A robot's forearm turns in a reducer on the elbow and needs a second support further out. Measured from the elbow's face: the reducer's flange, Ø115 and 9 mm thick, lies against it and must be clamped over twelve M4 threads on 102 mm, the lowest two 15° either side of straight down; its Ø90 body reaches to 20 mm. A 70 × 90 × 10 ball bearing starts at 75 mm, and a 75 × 90 × 10 lip seal at 89 mm. The forearm's Ø109 flange turns between 102 and 112 mm, and its Ø117 tube from 112 mm on. With load, forearm and wrist stretched out, the bearing carries about 2.9 kN. A Ø5 gauge pin must reach the turning Ø69 hub radially from below, 48.5 mm out, to find the axis's zero. Coolant splash is usual. 300 a year.

The part is a drum that clamps the reducer and holds bearing and seal in line with it. It is sand-cast in A356, light because it hangs on the elbow. Both bores are turned, but from opposite ends and so in two clampings. For the second, the drum is centred on the bore that is already turned, which keeps the bearing concentric with the reducer's flange.

The flange recess is 8.5 mm deep and the drum starts 0.5 mm off the elbow, so the screws press on the reducer's flange and not on the elbow.

Screws through the whole drum would be over 110 mm long, so their heads sit 40 mm from the elbow, at the bottom of deep counterbores. These pass between the Ø90 bore and the outside, with 2.25 mm of metal inside them, 1.75 at the bore's lead-in, and at least 3.75 outside. That sets the drum's 117 mm diameter.

Bearing and seal share one Ø90 bore. A sharp edge at the recess's floor would cut the seal as it is pressed in, so the bore widens there by 0.5 mm all round over a length of 1.5 mm. This lead-in, at 18°, ends 0.5 mm short of the seal. A Ø111 recess at the mouth covers the turning flange with 1 mm all round and hides the seal from direct splash. But coolant can pass the seal by way of the counterbores and the 0.5 mm gap at the elbow, and reach the reducer's flange. Both faces of that flange are therefore fitted with liquid flange sealant, in a closed ring inside the screws, where the drum's face is 3.25 mm wide. The sealant is renewed whenever the drum comes off. A lug below guides the gauge pin; its mouth is tapped M6 for a plug.

The model, in CadQuery:

```python
"""J4 bearing housing. x runs outward along J4, the forearm's axis, and z points up; the elbow's face lies at x = 165."""

import cadquery as cq

STOCK = 3  # machining stock on castings
LEAD = 0.5  # lead-in chamfer
CLEARANCE = {3: 3.4, 4: 4.5, 5: 5.5, 6: 6.6, 8: 9, 10: 11, 16: 18}
COUNTERBORE = {3: 6, 4: 7.5, 5: 9.5, 6: 11, 8: 14, 10: 17.5}
WRIST_ZERO_PIN = 5

BARREL_RADIUS, J4_SEAT = 63, 165
J4_FLANGE_D = 115
J4_FLANGE = 9
J4_BODY = 90
J4_OUTPUT = 21
RING_FROM, RING_TO, RING_RADIUS, DRUM_RADIUS, DRUM_END = 205, 222, 67, 58.5, 276.5
HUB_FLANGE = 267
J4_BEARING_X = 240
DRUM_CORE = 84
SEAL_LEAD = 1.5  # length of the cone over which bearing and seal are pressed in; it is LEAD deep, and so at 18 degrees
J4_ZERO_X, INDEX_LUG = (RING_FROM + RING_TO) / 2, (18, 85)  # the lug under the collar guides the gauge pin of J4 into the hub: its width and reach


def near(a, b):
    return abs(a - b) < 0.1


def drum_body():
    middle = (RING_FROM + RING_TO) / 2
    lug = (
        cq.Workplane("YZ", origin=(middle, 0, 28 / 2 - INDEX_LUG[1]))
        .placeSketch(cq.Sketch().rect(INDEX_LUG[0], 28).vertices().fillet(3))
        .extrude(RING_TO - middle, taper=3)
    )
    collar = (  # with the index lug at its bottom
        cq.Workplane("YZ", origin=(middle, 0, 0))
        .circle(RING_RADIUS)
        .extrude(RING_TO - middle, taper=3)
        .union(lug)
        .mirror("YZ", (middle, 0, 0), union=True)
    )
    barrel_root, drum_root = BARREL_RADIUS + 0.8, DRUM_RADIUS + 1.1
    barrel = cq.Solid.makeCone(
        barrel_root, BARREL_RADIUS, RING_FROM - J4_SEAT + STOCK,
        cq.Vector(RING_FROM, 0, 0), cq.Vector(-1, 0, 0))
    nose = cq.Solid.makeCone(
        drum_root, DRUM_RADIUS, DRUM_END + STOCK - RING_TO,
        cq.Vector(RING_TO, 0, 0), cq.Vector(1, 0, 0))
    return (
        collar.union(cq.Workplane(obj=barrel))
        .union(cq.Workplane(obj=nose))
        .edges()
        .filter(lambda e: e.geomType() == "CIRCLE" and (near(e.radius(), barrel_root) or near(e.radius(), drum_root)))
        .fillet(2)
    )


def drum_room():
    """The machined end faces, the core and the stepped seats, turned about J4."""
    unit_face = J4_SEAT + 0.5  # both faces of the reducer's flange get sealant, inside the screws
    flange, body = J4_FLANGE_D / 2, (J4_BODY + 1) / 2
    recess, seat = 111 / 2, 90 / 2
    floor = HUB_FLANGE - 1
    return (
        cq.Workplane("XY")
        .polyline([
            (J4_SEAT - STOCK - 1, 0),
            (J4_SEAT - STOCK - 1, RING_RADIUS),
            (unit_face, RING_RADIUS),
            (unit_face, flange + LEAD),
            (unit_face + LEAD, flange),
            (J4_SEAT + J4_FLANGE, flange),
            (J4_SEAT + J4_FLANGE, body),
            (unit_face + J4_OUTPUT, body),
            (unit_face + J4_OUTPUT, DRUM_CORE / 2),
            (J4_BEARING_X, DRUM_CORE / 2),
            (J4_BEARING_X, seat),
            (floor - SEAL_LEAD, seat),  # the seal's lead-in, at the recess's floor
            (floor, seat + LEAD),
            (floor, recess),
            (DRUM_END - LEAD, recess),
            (DRUM_END, recess + LEAD),
            (DRUM_END, RING_RADIUS),
            (DRUM_END + STOCK + 1, RING_RADIUS),
            (DRUM_END + STOCK + 1, 0),
        ])
        .close()
        .revolve(360, (0, 0), (1, 0))
    )


drum = drum_body().cut(drum_room())

# case screws
drum = (
    drum.copyWorkplane(cq.Workplane("YZ", origin=(HUB_FLANGE - 1, 0, 0)))
    .polarArray(102 / 2, 15, 360, 12)
    .cboreHole(CLEARANCE[4], COUNTERBORE[4], HUB_FLANGE - 1 - RING_FROM, HUB_FLANGE - 1 - J4_SEAT - J4_FLANGE)
)

# gauge pin of J4, with the M6 thread of its plug at the mouth
drum = (
    drum.copyWorkplane(cq.Workplane(cq.Plane((J4_ZERO_X, 0, -INDEX_LUG[1]), (1, 0, 0), (0, 0, -1))))
    .pushPoints([(0, 0)])
    .cboreHole(WRIST_ZERO_PIN, 6, 8, INDEX_LUG[1] - DRUM_CORE / 2 + 1)
)

result = drum
```
